Each wire of a data cable is joined to a circuit board without stripping: a 110-type tool drives it down into this part, which cuts the insulation and stays pressed on the copper. Heights are from the board's upper face, in mm.

- Copper 0.40 to 0.64 thick. The wire comes to rest with its centre 14.5 to 14.8 up.
- The part stands in a plastic pocket of 1.1 x 5.4, at 45° to the wire, from 1.8 up to 18.5 up.
- The pocket's floor has a slit of 1.4 x 0.58 down to the board, and must take the tool's push.
- The board is 1.6 thick with a 1.3 hole.
- The grip must stay elastic on the thickest copper, so that a thin wire can follow a thick one.
- Current: 0.75 A.
- 3,840,000 a year.

Two long spring arms with a slit between them meet the range of wires. The blade is 0.6 mm phosphor bronze, tinned, made on a progressive die.

The slit must be narrower than 0.40 mm copper, and a punch that thin would not last in 0.6 mm sheet. So the slit is sheared, leaving 0.05 mm. It ends in a 0.8 mm eye 4.7 mm up, which gives arms about 10 mm long to the wire. The blade stays 5.2 mm wide to the top of the eye, 5.1 mm up, then slopes in to 4.0 mm overall at 6.1 mm up, tapers to 1.6 mm at the wire to spread the bending, and widens again to 2.2 mm at the top for the mouth.

Arms that taper straight from 5.2 mm overall at the eye to 2.2 mm at the top would be too stiff. Each would take about 130 N/mm at the wire, the give of its root included, and 0.64 mm copper spreads it by (0.64 - 0.05) / 2 = 0.295 mm, with 38 N. At the eye, 38 × 10 / 0.484 = 785 MPa, but spring-hard bronze yields at about 650, so the grip would not stay elastic on the thickest copper.

Slimmer arms that start from a square step to 4.05 mm overall, level with the top of the eye, would leave only 1.66 mm of metal between the step's corner and the eye. There even 19 N would bring 19 × 9.8 × 6 / (0.6 × 1.66²) = 676 MPa, still above the yield. So the blade slopes in above the eye, which leaves 2.0 mm, and the corners where the arms start have a radius of 1.5 mm.

Each arm is 2.0 mm wide at 6.1 mm up and 0.8 mm at the wire, and takes about 75 N/mm. The grip is then an estimated 13 to 22 N, still to be tested. Beside the eye, 22 × 9.8 × 6 / (0.6 × 2.0²) = 539 MPa, and it is less further up, so the arms stay elastic. Only at the eye's rim does the tight curve raise the stress, to about 1000 MPa. A skin there, 0.1 to 0.2 mm deep, yields under the first thick wire; as 1000 is less than twice the yield, it works elastically from then on. The test must also show how little grip that costs. These sums take the wire square to the blade. At 45° it also pushes the arms out of their plane, so the test must put 0.40 mm copper in after 0.64 mm.

A mouth 1.5 mm wide leads the wire in. Shoulders 1.9 mm wide rest on the pocket's floor and take the push. Below them, barbs hold the shank in its slit, and a 0.9 mm tail reaches 1.2 mm through the board.

The model, in CadQuery:

```python
"""Terminal blade."""

import cadquery as cq

TAIL_L = 2.8
BARB = (0.05, 0.8)
BLOCK_FLOOR = 1.8
BLADE_T, BLADE_W, BLADE_TIP_W, BLADE_TOP, BLADE_SHANK, BLADE_TAIL = 0.6, 5.2, 2.2, 17, 1.4, 0.9
BLADE_SLIT, BLADE_ROOT, BLADE_EYE, BLADE_MOUTH = 0.05, 4.7, 0.8, (1.5, 1.1)
BLADE_ARM, BLADE_NECK, BLADE_CORNER = (4, 6.1), (1.6, 14.7), 1.5  # overall width and height where the slim arms start, clear of the eye, and at the wire; radius at their start


def mirrored(half):
    return half + [(-x, *rest) for x, *rest in reversed(half)]


def barbs(width, top):
    """One edge of a shank, upward: two barbs that bite into the end of its slit, below the shoulder at top."""
    bite, length = BARB
    return [(width / 2 + x, top - n * length) for n in (2, 1) for x in (bite, 0)] + [(width / 2, top)]


BLADE = [(BLADE_TAIL / 2 - 0.15, -TAIL_L), (BLADE_TAIL / 2, 0.4 - TAIL_L), (BLADE_TAIL / 2, 0), *barbs(BLADE_SHANK, BLOCK_FLOOR),
         (BLADE_W / 2, BLOCK_FLOOR), (BLADE_W / 2, BLADE_ROOT + BLADE_EYE / 2), (BLADE_ARM[0] / 2, BLADE_ARM[1]),
         (BLADE_NECK[0] / 2, BLADE_NECK[1]), (BLADE_TIP_W / 2, BLADE_TOP)]
BLADE_THROAT = [(BLADE_MOUTH[0] / 2, BLADE_TOP), (BLADE_SLIT / 2, BLADE_TOP - BLADE_MOUTH[1]), (BLADE_SLIT / 2, BLADE_ROOT)]

eye = cq.Workplane("YZ").center(0, BLADE_ROOT).circle(BLADE_EYE / 2).extrude(BLADE_T, both=True)
arm_corners = cq.selectors.BoxSelector((-BLADE_T, -BLADE_W, BLADE_ARM[1] - 0.1), (BLADE_T, BLADE_W, BLADE_ARM[1] + 0.1))

blade = (
    cq.Workplane("YZ")
    .polyline(mirrored(BLADE + BLADE_THROAT))
    .close()
    .extrude(BLADE_T / 2, both=True)
    .cut(eye)
    .edges(arm_corners)
    .fillet(BLADE_CORNER)
)

result = blade
```
